- Two of these close into the fixed upright tube of a push-head toy. It guides a rod and serves as the figure's neck.
- Datum: the tube's foot, on its axis.
- Outside: two cams of 30.4 mm bore turn on it from 27.7 to 72.7 mm, and must not rise. A head with a 30.3 mm bore slides on the top, and lands on it at 172.2 mm.
- Inside: a rod 12 mm across with a 16 mm foot; a 15 mm spring that stands at 149.2 mm; a rubber buffer, 19 × 18 mm, at the bottom.
- Crosshead on the rod: 8.6 mm wide, 10 mm high, ends at 14.9 mm radius. Its middle runs from 62.7 mm down by 25 mm, and must stop at the top.
- Hips: the tube's foot stands on a seat that falls 0.5° from front and back toward the seam, and takes the buffer's load. 7 mm posts enter 4 mm from front and back at 12.2 mm; the crosshead points 30° anticlockwise from them, seen from above.
- Worst load: 9 N m from the crosshead, 950 N down on the buffer, about 750 N up from the cams.
- 400,000 halves a year.

Making both halves alike saves a tool: each has a tongue on one edge and its rebate on the other. They are ABS, cemented, 30 mm outside with a 1.8 mm wall.

The slot decides the shape. It is 8.9 mm wide and 38 mm long. Its upper end is the rest stop, and its foot runs on past the stroke. A 1.8 mm flank would be a poor bearing for 9 N m, so the wall beside the slot is thickened to a flat 9.2 mm from the axis. The flank is then 5.1 mm deep. The force is 9 / (2 × 0.0118) = 380 N a slot, about 9 MPa on the flank. The slot's foot has 2.5 mm corners; their stress is still to be tested.

Two ledges with 12.3 mm openings guide the rod, and the upper one seats the spring. A 35 mm collar holds the cams down with 0.4 mm of play. The buffer stands on a 2.4 mm floor with a 1.5 mm root radius, under a lip that keeps it in.

The part in build123d (millimetres):

```python
"""Sleeve half. Two alike, turned 180 degrees to each other: a tongue on one edge, its rebate on the other. They close along the pin that lies lengthwise in the crosshead."""

import math
from build123d import *

WALL = 1.8
DRAFT = 2.0
RIB_DRAFT = 0.5
RIB = 1.5
LEAD_IN = 0.3
LIP_H = 1.2
LIP_PLAY = 0.1
SEAM = 0.3
REST_ANGLE = -30  # the torso, cocked back from the legs
STROKE, SWING = 25, 120  # a lead of 75 mm
PIN_ANGLE = REST_ANGLE + SWING / 2  # the pin points at the chest in mid-swing
HEM_Z, LEGS_H = 50, 69
KEY_D = 7
KEY_PLAY = 0.1
SLEEVE_KEY_Z = 54.5
SEAT_Z = 42.3
THRUST_D = 35
THRUST_CONE = 1
WAIST_GAP = 1
TORSO_Z = HEM_Z + LEGS_H + WAIST_GAP
PIN_Z = 35  # above the torso's underside, at rest
TRACK_Z = PIN_Z - STROKE / 2
CAM_H = 2 * TRACK_Z
END_PLAY = 0.4
HEAD_Z = 239.5
DECK_H = 50
DECK_Z = HEAD_Z + DECK_H  # the face in the head that spring and stop bear on
SPRING_L = 48
BUFFER_D, BUFFER_H, BUFFER_PLAY = 19, 18, 0.3
SLEEVE_D = 30
SLEEVE_Z = HEM_Z + SEAT_Z
SLEEVE_H = DECK_Z - STROKE - SLEEVE_Z
REST_Z = TORSO_Z + PIN_Z  # the pin, above the floor
COLLAR_Z, COLLAR_H = TORSO_Z + CAM_H + END_PLAY - SLEEVE_Z, 2.2
SLIDE_PLAY, OVERRUN, TONGUE_END = 0.3, 1.5, 6  # slots and tracks run on past the stroke's end
GUIDES = (REST_Z + 8 - SLEEVE_Z, DECK_Z - SPRING_L - SLEEVE_Z)  # their upper faces
BUFFER_Z, BUFFER_SEAT_H, BUFFER_LIP_D, FLOOR_HOLE_D, FLOOR_R = 2.4, 5, 17.4, 6, 1.5
CHEEK_AT, CHEEK_TOP_AT = 9.2, 10.5  # the flat inside the wall round each slot, from the axis: where the swing is braked, and at its top
CHEEK_END, SLOT_FOOT_R = 2, 2.5  # the flat runs on so far under the slot
FLANGE_TAPER = 0.1  # on each face of the guides
ROD_D = 12
SLIDER_W = 8.6
SLIDER_H = 10
SLIDER_EDGE_R = 1
SLOT_W, SLOT_L = SLIDER_W + SLIDE_PLAY, SLIDER_H + STROKE + OVERRUN + SLOT_FOOT_R - SLIDER_EDGE_R
SLOT_TOP = REST_Z - SLEEVE_Z + SLIDER_H / 2  # above the sleeve's foot
UP = (Align.CENTER, Align.CENTER, Align.MIN)


def lean(depth, angle=DRAFT):
    """What a drafted face gains over a depth."""
    return depth * math.tan(math.radians(angle))


def slot_cheeks():
    """The wall round a slot is thickened to a flat, from the lower guide down, so that the crosshead doesn't spread the slot."""
    outer, top, foot = SLEEVE_D / 2, GUIDES[0] - RIB / 2, SLOT_TOP - SLOT_L - CHEEK_END
    with BuildPart() as p:
        with BuildSketch(Plane.YZ.rotated((0, 0, PIN_ANGLE))):
            Polygon((-CHEEK_AT, foot), (-CHEEK_AT, SLOT_TOP - STROKE), (-CHEEK_TOP_AT, top), (-outer, top), (-outer, foot - WALL), align=None)
        extrude(amount=outer, both=True)
        Cylinder(outer - WALL / 2, SLEEVE_H, align=UP, mode=Mode.INTERSECT)
    return p.part


outer, inner, less = SLEEVE_D / 2, SLEEVE_D / 2 - WALL, FLANGE_TAPER
tongue_l, collar_r = SLEEVE_H - 2 * TONGUE_END, THRUST_D / 2
ledges = [(z, ROD_D + SLIDE_PLAY) for z in GUIDES]
ledges += [(BUFFER_Z + BUFFER_SEAT_H, BUFFER_D + BUFFER_PLAY), (BUFFER_Z + BUFFER_H + BUFFER_PLAY + RIB, BUFFER_LIP_D)]
with BuildPart() as p:
    with BuildSketch(Plane.XZ) as section:
        with Locations((inner, 0)):
            Rectangle(WALL, SLEEVE_H, align=Align.MIN)
        # The collar holds the upper cam down, and the floor carries the buffer
        Polygon((outer, COLLAR_Z), (collar_r, COLLAR_Z + lean(collar_r - outer, THRUST_CONE)), (collar_r, COLLAR_Z + COLLAR_H - less), (outer, COLLAR_Z + COLLAR_H), align=None)
        Polygon((FLOOR_HOLE_D / 2, -LEAD_IN), (outer, -LEAD_IN), (outer, BUFFER_Z + less), (inner, BUFFER_Z + less), (BUFFER_D / 2, BUFFER_Z), (FLOOR_HOLE_D / 2, BUFFER_Z - less), align=None)
        fillet(section.vertices().sort_by_distance((inner, BUFFER_Z))[0], FLOOR_R)
        # Two guides for the rod, of which the upper is the spring's seat; a seat round the buffer, and a lip over it
        for z, hole in ledges:
            Polygon((hole / 2, z - RIB), (inner, z - RIB - 2 * less), (inner, z + less), (hole / 2, z - less), align=None)
    revolve(axis=-Axis.Z, revolution_arc=180)
    # The floor has the draft of the seat in the hips, and lies flat on it
    split(bisect_by=Plane(origin=(0, -outer, 0), z_dir=(0, lean(1, RIB_DRAFT), 1)))
    for z, hole in ledges:
        with Locations(Rot(0, 0, PIN_ANGLE) * Pos(0, 0, z - RIB / 2)):
            Box(hole, math.sqrt(inner ** 2 - hole ** 2 / 4), 2 * RIB, align=(Align.CENTER, Align.MIN, Align.CENTER), mode=Mode.SUBTRACT)
    # The slot takes the cam's torque, and its upper end is the rest stop
    add(slot_cheeks())
    with BuildSketch(Plane.XZ.rotated((0, 0, PIN_ANGLE))) as slot:
        with Locations((0, SLOT_TOP)):
            Rectangle(SLOT_W, SLOT_L, align=(Align.CENTER, Align.MAX))
        fillet(slot.vertices().group_by(Axis.Y)[0], SLOT_FOOT_R)
        fillet(slot.vertices().group_by(Axis.Y)[-1], SLIDER_EDGE_R)
    extrude(amount=SLEEVE_D, mode=Mode.SUBTRACT)
    with Locations((0, 0, HEM_Z + SLEEVE_KEY_Z - SLEEVE_Z)):
        Cylinder(KEY_D / 2 + KEY_PLAY, 2 * SLEEVE_D, rotation=(90, 0, 0), mode=Mode.SUBTRACT)
    with Locations((-inner, 0, SLEEVE_H / 2)):
        Box((WALL - LIP_PLAY) / 2, LIP_H, tongue_l, align=(Align.MAX, Align.MIN, Align.CENTER))
    with Locations((inner + (WALL + LIP_PLAY) / 2, 0, SLEEVE_H / 2)):
        Box(WALL, LIP_H + LIP_PLAY, tongue_l + LIP_PLAY, align=(Align.MAX, Align.MAX, Align.CENTER), mode=Mode.SUBTRACT)
    # The seam at each side of the neck
    chamfer(p.edges().filter_by(Axis.Z).filter_by(lambda e: abs(abs(e.center().X) - outer) < 0.01 and e.center().Z > COLLAR_Z + 2 * COLLAR_H), SEAM)

result = p.part
```
